Under a robotic mower, a flat hatch closes the battery bay, and this seal lies between the two. From the bay's centre, the opening measures 75.8 mm along the mower and 153.8 mm across, with corners of about 6 mm radius. Four posts on the hatch, 8 mm thick, stand 31 mm fore and aft and 86 mm to either side; they hold hatch and housing 2.6 mm apart. The hatch reaches 93 mm to either side. The joint must keep out a hose jet (IP66), and it's opened only to change the battery. We need 20,000 a year.

The posts fix the gap at 2.6 mm, so the seal has to press by its own spring. I choose closed-cell EPDM foam 4 mm thick: it is squeezed by 1.4 mm, about a third. Closed cells don't soak up water, and EPDM stands weather.

The window is 76 × 154 mm, just clear of the opening, so the foam doesn't hang into the bay. The outside is 85 × 163 mm. That leaves a band 4.5 mm wide, and its long ends stop 0.5 mm short of the posts, so the foam can't get under them and spoil the gap.

It is a flat ring without screw holes, because the posts stand outside it. A steel-rule die cuts it from sheet in one stroke.

The part in FreeCAD (millimetres):

```python
"""Hatch gasket.

X points to the mower's nose. The origin lies 85 mm ahead of the bay's centre, level with the gasket's lower face.
"""

import FreeCAD as App
import Part
from FreeCAD import Vector

BAY = (-122, -48, 76, 5)
GASKET = 4


def oblong(rear, front, half, radius, by, thickness):
    """A plate with rounded corners, wider than the given outline by the same amount all round."""
    plate = Part.makeBox(front - rear + 2 * by, 2 * (half + by), thickness, Vector(rear - by, -half - by, 0))
    corners = [e for e in plate.Edges if e.BoundBox.ZLength > thickness / 2]
    return plate.makeFillet(radius + by, corners)


outline = oblong(*BAY, by=5.5, thickness=GASKET)
window = oblong(*BAY, by=1, thickness=GASKET)

result = outline.cut(window)
Part.show(result)
```
